- Joins a folding rotor arm to a drone's hub. 320 a year, outdoors.
- Datum: the hinge axis, with x outward, z up and y along the pin.
- Hub plates: inner faces at z = -14 and +29, ending at x = -8.
- Hinge pin: 6 mm h6, 50 long, fixed in this part.
- Arm socket: 34 wide over its bushes. In flight its heel, 9 below the pin, bears downward from x = -12 to -24. In the arm's own axes its underside lies 7 below the pin.
- The arm stands 5.5° up in flight and folds down by 90°, where this part stops it.
- Lock cam: 7.95 mm, turning at x = -21.8, z = 14.7, with knobs from y = ±24.2. One knob stops against a 2.5 mm pin at x = -18.2, z = 20.1. An M4 ball plunger, 9 long, presses on the cam from behind at y = 20.5.
- Load: 50 N upward, 472 mm out.

The arm's moment is 50 x 0.472 = 23.6 N m, so the heel presses with 970 N if it bears at its tail, 24 mm from the pin, and with up to 1,970 N if it bears at 12 mm. I put a solid 5 mm floor under it and mill the whole fork from 7075.

The cheeks are 6.9 mm thick and 34.2 mm apart, which leaves the socket 0.2 mm of play. The pin carries up to 1,970 + 50 = 2,020 N, which gives 2,020 / (2 x 6 x 6.9) = 24 MPa in its bores, little for 7075. The channel is cut first, and the pin and cam bores are then each reamed through both cheeks in one pass, so they are in line however the cheeks have sprung.

The fork fills the 43 mm between the plates, with four M3 threads above and four below. The moment reaches the plates as about 550 N each.

The floor ends in a tongue 19.8 mm wide at x = -6.2. There the socket's underside meets it after exactly 90°. The front slopes back above the pin.

The model, in build123d:

```python
"""Hinge fork."""

import math
from collections import namedtuple
from build123d import *

X, Y, Z = Vector(1, 0, 0), Vector(0, 1, 0), Vector(0, 0, 1)
UP = (Align.CENTER, Align.CENTER, Align.MIN)
SIDES = (1, -1)
PITCH = {2: 0.4, 3: 0.5, 4: 0.7, 5: 0.8, 6: 1.0}
LEAD_IN = 0.4
PRESS = 0.02
Hole3D = namedtuple("Hole3D", "kind at along d depth through sink")


def polar(r, angle):
    return r * math.cos(math.radians(angle)), r * math.sin(math.radians(angle))


def both_sides(corners):
    """An outline that is symmetric about its x axis, from its upper half."""
    return [*corners, *[(x, -y, *r) for x, y, *r in reversed(corners)]]


def tapped(at, along, d, depth=7, through=False):
    return Hole3D("tap", Vector(at), along, d, depth, through, 0)


def reamed(at, along, d, depth, through=True, lead_in=LEAD_IN):
    return Hole3D("ream", Vector(at), along, d, depth, through, d + 2 * lead_in)


FLOOR = 534
ROOF = 577
LOBE_R = 168
PIVOT_R, PIVOT_Z = 176, 548
DIHEDRAL, FOLD = 5.5, 90
FORK_BACK, FORK_NOSE, FORK_IN, FORK_OUT = -34, 8, 17.1, 24
FORK_LOW, FORK_HIGH = FLOOR - PIVOT_Z, ROOF - PIVOT_Z
HEEL_Z, BOSS_R = -9, 7  # the floor that takes the thrust; the socket's underside
FOLD_STOP_X = (HEEL_Z * math.cos(math.radians(DIHEDRAL - FOLD)) + BOSS_R) / math.sin(math.radians(DIHEDRAL - FOLD))
FORK_WINDOW = [(FOLD_STOP_X, FORK_IN - 7.2, 1), (FOLD_STOP_X - 5, FORK_IN - 7.2, 3.5), (FOLD_STOP_X - 5, FORK_IN, 3.5), (20, FORK_IN)]
FORK_SCREWS = [(x, s * 20.5) for x in (-30, -13) for s in SIDES]
HINGE_PIN_D = 6
HINGE_PRESS = 0.03
TAIL_R, LOCK_ANGLE, LOCK_D = 26, 146, 8
LOCK_AT = polar(TAIL_R + 0.3, LOCK_ANGLE)
STOP_D = 2.5
STOP_R = 6.5
STOP_AT = Vector(LOCK_AT) + Vector(polar(STOP_R, LOCK_ANGLE - 90))
DETENT_Y = 20.5
FORK_HOLES = [
    reamed((0, FORK_OUT, 0), -Y, HINGE_PIN_D - HINGE_PRESS, 2 * FORK_OUT),
    reamed((LOCK_AT[0], FORK_OUT, LOCK_AT[1]), -Y, LOCK_D, 2 * FORK_OUT),
    reamed((STOP_AT.X, FORK_OUT, STOP_AT.Y), -Y, STOP_D - PRESS, FORK_OUT - FORK_IN),
    *[tapped((x, y, z), way, 3) for z, way in ((FORK_HIGH, -Z), (FORK_LOW, Z)) for x, y in FORK_SCREWS],
    tapped((FORK_BACK, DETENT_Y, LOCK_AT[1]), X, 4, LOCK_AT[0] - FORK_BACK - 3, True),
]


def outline(corners, plane=Plane.XY):
    """A sketch through corners (x, y, radius); the radius may be left off."""
    with BuildSketch(plane) as sketch:
        Polygon(*[c[:2] for c in corners], align=None)
        for radius in sorted({c[2] for c in corners if len(c) > 2 and c[2]}):
            spots = [c[:2] for c in corners if c[2:] == (radius,)]
            fillet([v for v in sketch.vertices() if any(math.dist((v.X, v.Y), p) < 1e-4 for p in spots)], radius)
    return sketch.sketch


def cut_holes(holes):
    for hole in holes:
        with Locations(Plane(hole.at, z_dir=hole.along)):
            Cylinder(hole.d / 2, hole.depth, align=UP, mode=Mode.SUBTRACT)
            if hole.kind == "tap" and not hole.through:  # the core drill goes three pitches deeper
                Cylinder((hole.d - PITCH[hole.d]) / 2, hole.depth + 3 * PITCH[hole.d], align=UP, mode=Mode.SUBTRACT)
            if hole.kind == "ream" and not hole.through:  # the drill's point
                with Locations((0, 0, hole.depth)):
                    Cone(hole.d / 2, 0, 0.3 * hole.d, align=UP, mode=Mode.SUBTRACT)
            if hole.sink:
                Cone(hole.sink / 2, hole.d / 2, (hole.sink - hole.d) / 2, align=UP, mode=Mode.SUBTRACT)


with BuildPart() as part:
    side = [(FORK_BACK, FORK_LOW), (FORK_NOSE, FORK_LOW, 7), (FORK_NOSE, 5, 10), (LOBE_R - PIVOT_R, FORK_HIGH, 2), (FORK_BACK, FORK_HIGH)]
    extrude(outline(side, Plane.XZ), FORK_OUT, both=True)
    with Locations((0, 0, HEEL_Z)):
        Box(100, 2 * FORK_IN, 50, align=UP, mode=Mode.SUBTRACT)
    # The floor ends in a tongue, which stops the folded arm.
    extrude(outline(both_sides(FORK_WINDOW), Plane.XY.offset(FORK_LOW)), HEEL_Z - FORK_LOW, mode=Mode.SUBTRACT)
    cut_holes(FORK_HOLES)

result = part.part
```
